**One of two parallel jaws that form a switch blade in SF6 gas**
- Datum: the pivot, a 12 mm pin through a fixed copper bracket 10 mm thick.
- The jaws lie on both sides of this bracket. When closed they also grip a fixed tab, 10 mm thick, whose near edge crosses the blade's axis 170 mm from the pivot.
- The blade swings edgewise on to the tab, and 50° either way from open.
- An insulating drive rod, 20 mm in diameter, passes through all jaws 80 mm from the pivot, at right angles to the blade's axis.
- A 10 mm shoulder passes through 95 mm from the pivot. A coil spring of 16 mm outside diameter on it presses this jaw inward with 280 N. Between the jaws, a spacer of 16 mm outside diameter on the same shoulder keeps them 9.7 mm apart when open; the tab's edges are bevelled to lead them on.
- 300 A per jaw, half of the blade's 600 A; in a fault 6.25 kA for 1 s.
- 480 a year.

The jaw is conductor, spring-loaded contact and crank in one flat piece. I laser cut it from 6 mm copper ETP, tumble it and silver plate it all over, because it slides at both ends.

It reaches 200 mm from the pivot, 220 mm overall, so it passes the tab's near edge by 30 mm. The body is 40 mm wide and tapers to 32 mm at the nose. A 4 mm slit from 116 mm outward parts the nose into two fingers, so each can settle on the tab. The slit starts beyond the spring, which presses on solid metal. The fingers leave 28 x 6 = 168 mm², or 1.8 A/mm² at 300 A. A fault warms them by about 9 K.

A crank arm of the same sheet reaches the drive rod, with 7 mm of copper round its 20.1 mm hole. A 15 mm fillet joins arm and blade. The shoulder's hole is 11 mm, so the jaw can move on it under the spring.

CAD program (build123d, mm):

```python
"""Blade jaw. The jaw spring bears on it."""

from math import atan2, cos, degrees, radians, sin, sqrt
from build123d import *

CUT = Mode.SUBTRACT
CLEAR = {3: 3.4, 4: 4.5, 5: 5.5, 8: 9, 10: 11, 12: 13.5, 16: 18}  # clearance holes
BLADE_L, BLADE_W, JAW_T, JAW_BOLT_R, CRANK_R, PIVOT_D, CROSS_ROD_D = 200, 40, 6, 95, 80, 12, 20
NOSE_W = 32
NOSE_TAPER = (110, 165)
JAW_SLIT = 4
JAW_SLIT_R = 118
JAW_SHOULDER = (10, 40)


def polar(radius, angle, centre=(0, 0)):
    return centre[0] + radius * cos(radians(angle)), centre[1] + radius * sin(radians(angle))


def outline(points):
    """A face through corners (u, v) or (u, v, radius)."""
    face = Face(Wire.make_polygon([p[:2] for p in points]))
    for radius in sorted({p[2] for p in points if len(p) > 2}):
        spots = [Vector(p[:2]) for p in points if p[2:] == (radius,)]
        face = face.fillet_2d(radius, [v for v in face.vertices() if any((Vector(v) - s).length < 1e-3 for s in spots)])
    return face if face.normal_at().Z > 0 else -face


def arm(start, start_r, end, end_r):
    """Two round ends and the tangents between them."""
    run = Vector(end) - Vector(start)
    heading, lean = degrees(atan2(run.Y, run.X)), degrees(atan2(sqrt(run.length**2 - (start_r - end_r) ** 2), start_r - end_r))
    with BuildSketch() as lever:
        with BuildLine():
            heel = ThreePointArc(*(polar(start_r, heading + a, start) for a in (lean, 180, -lean)))
            toe = ThreePointArc(*(polar(end_r, heading + a, end) for a in (-lean, 0, lean)))
            Line(heel @ 1, toe @ 0)
            Line(toe @ 1, heel @ 0)
        make_face()
    return lever.sketch


hole = CLEAR[JAW_SHOULDER[0]]

half = [(0, BLADE_W / 2), (NOSE_TAPER[0], BLADE_W / 2), (NOSE_TAPER[1], NOSE_W / 2), (BLADE_L, NOSE_W / 2, 5)]
with BuildPart() as jaw:
    with BuildSketch(Plane.YZ) as face:
        add(outline([*half, *((u, -v, *corner) for u, v, *corner in half[::-1])]))
        Circle(BLADE_W / 2)
        add(arm((0, 0), BLADE_W / 2 - 1, (0, CRANK_R), 17))
        fillet(face.vertices().sort_by_distance((BLADE_W / 2, BLADE_W / 2))[0], 15)
        add(arm((JAW_SLIT_R, 0), JAW_SLIT / 2, (BLADE_L + BLADE_W, 0), JAW_SLIT / 2), mode=CUT)
        for place, d in (((0, 0), PIVOT_D + 0.1), ((JAW_BOLT_R, 0), hole), ((0, CRANK_R), CROSS_ROD_D + 0.1)):
            with Locations(place):
                Circle(d / 2, mode=CUT)
    extrude(amount=JAW_T)

result = jaw.part
```
